Job: the pin that joins a robot's gas balancer to its lower arm. The balancer's eye swings on it, on two full-complement needle bushes for a 50 mm shaft that have no inner rings.

The pin goes in from the outside of the arm. Take the floor of the recess in the arm's cheek as zero. The cheek has a 60 mm bore from 0 to 21. The eye lies from 44.5 to 101.5. The hub behind has a blind 50 mm bore from 106 to 133. The recess is 92 wide and up to 28 deep, with three M6 threads on a 75 circle, 11 deep.

Normal force is up to 43 kN across the pin in slow moves and 52 kN in a fast stroke, and 69 kN when the burst disc opens. The pin must be drawn out from the outside, since nothing can push from behind. Grease inside, splashes outside. 300 a year.

The needles run straight on the pin, so it is 16MnCr5, case-hardened and ground.

It is 130 long under the head and stops 3 mm short of the blind bore's floor. The first 43.5 mm are 60 in diameter, for the cheek, and the rest is 50. The 50 end passes freely through the cheek. The thick part runs on to 1 mm from the eye, so only the length that needs 50 is 50.

As a beam from the cheek's edge at 21 to the hub's at 106, with 69 kN at the eye's middle, the pin bends with 1.39 kN m. That is 114 MPa in the 50 section.

A 90 mm head, 10 thick, takes the three M6 screws, sunk flush. An M12 thread in its middle, 20 deep, takes a puller. The tip has a 2 mm chamfer to find the hub's bore.

CAD program (build123d, mm):

```python
"""Front pin. z = 0 is the floor of the recess and +z looks out of the arm, so the brief's depths are negative here."""

import math
from typing import NamedTuple
from build123d import *

UP = (0, 0, 1)
STOCK = 4  # on the faces of castings that are machined; where these meet the cast skin, the edge is broken 0.3 by hand before painting
PLAY = 0.04  # taken off a spigot
LEAD = 1  # chamfer at the mouth of a seat
METRIC = {3: (0.5, 3.4, 6.5, 5.5, 2.5), 4: (0.7, 4.5, 8, 7, 3), 5: (0.8, 5.5, 10, 8.5, 4), 6: (1, 6.6, 11, 10, 5), 8: (1.25, 9, 15, 13, 6),
          10: (1.5, 11, 18, 16, 8), 12: (1.75, 13.5, 20, 18, 10), 16: (2, 17.5, 26, 24, 14), 20: (2.5, 22, 33, 30, 17)}


def around(count, start=0):
    return tuple(start + 360 * k / count for k in range(count))


def polar(radius, angle, centre=(0, 0)):
    return centre[0] + radius * math.cos(math.radians(angle)), centre[1] + radius * math.sin(math.radians(angle))


BALANCER_Y = 203
PIN_AT = (140, 8)
PIN_D = 50
EYE_W = 57
PIN_HEAD, PIN_STEP, PIN_CIRCLE = (90, 10), 60, 75
PIN_HEAD_Y = 286
PIN_END_Y = 146


def facing(at, up, along=None):
    """The plane through a point that looks toward up."""
    return Plane(at, x_dir=along or ((0, 1, 0) if abs(Vector(up).X) > 0.9 else (1, 0, 0)), z_dir=up)


def placed(at, up, along=None):
    return facing(at, up, along).location


def bolt_ring(plane, circle, angles):
    return [plane.from_local_coords(polar(circle / 2, a)) for a in angles]


def outline(plane, points):
    """A polygon; a third number rounds that corner, or chamfers it if negative."""
    with BuildSketch(plane) as sketch:
        with BuildLine():
            Polyline(*[p[:2] for p in points], close=True)
        make_face()
        for p in points:
            if len(p) > 2:
                corner = sketch.vertices().sort_by_distance((p[0], p[1], 0))[0]
                fillet(corner, p[2]) if p[2] > 0 else chamfer(corner, -p[2])
    return sketch.sketch


def oblong(plane, at, length, width, radius=None, angle=0):
    """A rectangle with round corners; without a radius, a slot."""
    with BuildSketch(plane) as sketch:
        with Locations(at):
            if radius is None:
                SlotOverall(max(length, width), min(length, width), rotation=angle + 90 * (width > length))
            elif radius:
                RectangleRounded(length, width, radius, rotation=angle)
            else:
                Rectangle(length, width, rotation=angle)
    return sketch.sketch


def disc(plane, diameter, at=(0, 0)):
    with BuildSketch(plane) as sketch:
        with Locations(at):
            Circle(diameter / 2)
    return sketch.sketch


def prism(sketch, way, length, edge=0, mode=Mode.ADD):
    """Extrudes a sketch, and rounds the edges at both ends."""
    with BuildPart() as feature:
        extrude(sketch, amount=length, dir=way)
        if edge:
            ends = feature.faces().filter_by(Plane(origin=(0, 0, 0), z_dir=way))
            fillet([e for f in ends for e in f.edges()], edge)
    add(feature.part, mode=mode)


def barrel(at, way, diameter, length, edge=0, mode=Mode.ADD):
    prism(disc(facing(at, way), diameter), way, length, edge, mode)


def turned(profile, plane=Plane.XY, mode=Mode.ADD):
    """Revolves (radius, height) points about the plane's normal."""
    section = Plane(plane.origin, x_dir=plane.x_dir, z_dir=-plane.y_dir)
    revolve(outline(section, profile), axis=Axis(plane.origin, plane.z_dir), mode=mode)


class Facing(NamedTuple):
    """A round face that is milled flat; hole is what lies open in its middle."""
    name: str
    at: tuple
    up: tuple
    d: float
    hole: float = 0


class Pad(NamedTuple):
    """A raised pad that is milled flat, by passes along its length."""
    name: str
    at: tuple
    up: tuple
    along: tuple
    length: float
    width: float


class Seat(NamedTuple):
    """A round recess. hole: what lies open in its floor; fit: it is finished and has a lead-in; cored: the casting has it, less the stock."""
    name: str
    at: tuple
    up: tuple
    d: float
    depth: float
    hole: float = 0
    fit: bool = False
    cored: bool = True


class Holes(NamedTuple):
    """Like holes that run from their points against up. A counterbore (diameter, height) stands above the points."""
    name: str
    points: list
    up: tuple
    d: float
    depth: float
    pitch: float = 0
    through: bool = False
    sink: tuple = None
    ream: bool = False
    pointed: bool = False  # the counterbore is drilled, and ends in a cone
    centre: tuple = None  # of the circle on which dowel holes lie

    @property
    def drill(self):
        return round(self.d - self.pitch - self.ream * (0.2 if self.d < 13 else 0.5) + 0.01, 1)

    @property
    def drill_depth(self):
        return self.depth + math.ceil(2 * self.pitch)


def tapped(name, points, up, size, depth, **more):
    return Holes(name, points, up, size, depth, METRIC[size][0], **more)


def clearance(name, points, up, size, depth, sunk=0):
    return Holes(name, points, up, METRIC[size][1], depth, through=True, sink=(METRIC[size][2], sunk) if sunk else None)


def cutter(f):
    """The room that the tools sweep for one feature, standing on z = 0."""
    with BuildPart(mode=Mode.PRIVATE) as tool:
        if isinstance(f, Facing):
            barrel((0, 0, 0), UP, f.d + 4, STOCK + 1)
        elif isinstance(f, Pad):
            prism(oblong(Plane.XY, (0, 0), f.length + 4, f.width + 4, 0), UP, STOCK + 1)
        elif isinstance(f, Seat):
            r, mouth = f.d / 2, min(LEAD, f.depth / 8) * f.fit
            wall = [(r, -mouth), (r + mouth, 0), (r + mouth, 0.5)] if f.fit else [(r, STOCK + 1)]
            turned([(0, -f.depth), (r, -f.depth), *wall, (0, wall[-1][1])])
        else:
            r, core = f.d / 2, f.drill / 2
            top = [(0, f.sink[1]), (f.sink[0] / 2, f.sink[1]), (f.sink[0] / 2, 0), (r, -0.6 * (f.sink[0] / 2 - r) * f.pointed)] if f.sink else [(0, 1), (r, 1)]
            pilot = [(core, -f.depth), (core, -f.drill_depth)] if f.pitch else [(core, -f.depth)] * f.ream
            end = [(r, -f.depth - 1), (0, -f.depth - 1)] if f.through else [(r, -f.depth), *pilot, (0, -f.drill_depth - 0.6 * core)]
            turned(top + end)
    return tool.part


def machine(*features):
    """Takes away what the cutters take: faces and seats first, then the holes."""
    for f in features:
        if not isinstance(f, Holes):
            add(placed(f.at, f.up, f.along if isinstance(f, Pad) else None) * cutter(f), mode=Mode.SUBTRACT)
    holes = [Plane(p, z_dir=f.up).location * tool for f in features if isinstance(f, Holes) for tool in [cutter(f)] for p in f.points]
    if holes:
        add(holes, mode=Mode.SUBTRACT)


PIN = (PIN_AT[0], PIN_HEAD_Y - PIN_HEAD[1], PIN_AT[1])


def turned_piece(profile, *features):
    with BuildPart() as piece:
        turned(profile)
        machine(*features)
    return piece.part


PIN_STEP_L, PIN_L = PIN[1] - BALANCER_Y - EYE_W / 2 - 1, PIN[1] - PIN_END_Y
PIN_PROFILE = [(0, -PIN_L), ((PIN_D - PLAY / 2) / 2, -PIN_L, -2), ((PIN_D - PLAY / 2) / 2, -PIN_STEP_L), ((PIN_STEP - PLAY) / 2, -PIN_STEP_L, -1), ((PIN_STEP - PLAY) / 2, 0),
               (PIN_HEAD[0] / 2, 0, -0.5), (PIN_HEAD[0] / 2, PIN_HEAD[1], -1), (0, PIN_HEAD[1])]
PIN_HOLES = clearance("screw holes", bolt_ring(Plane.XY.offset(3.5), PIN_CIRCLE, around(3, 30)), UP, 6, 3.5, 7)
PIN_PULLER = tapped("puller thread", [Vector(0, 0, PIN_HEAD[1])], UP, 12, 20)

result = turned_piece(PIN_PROFILE, PIN_HOLES, PIN_PULLER)
```
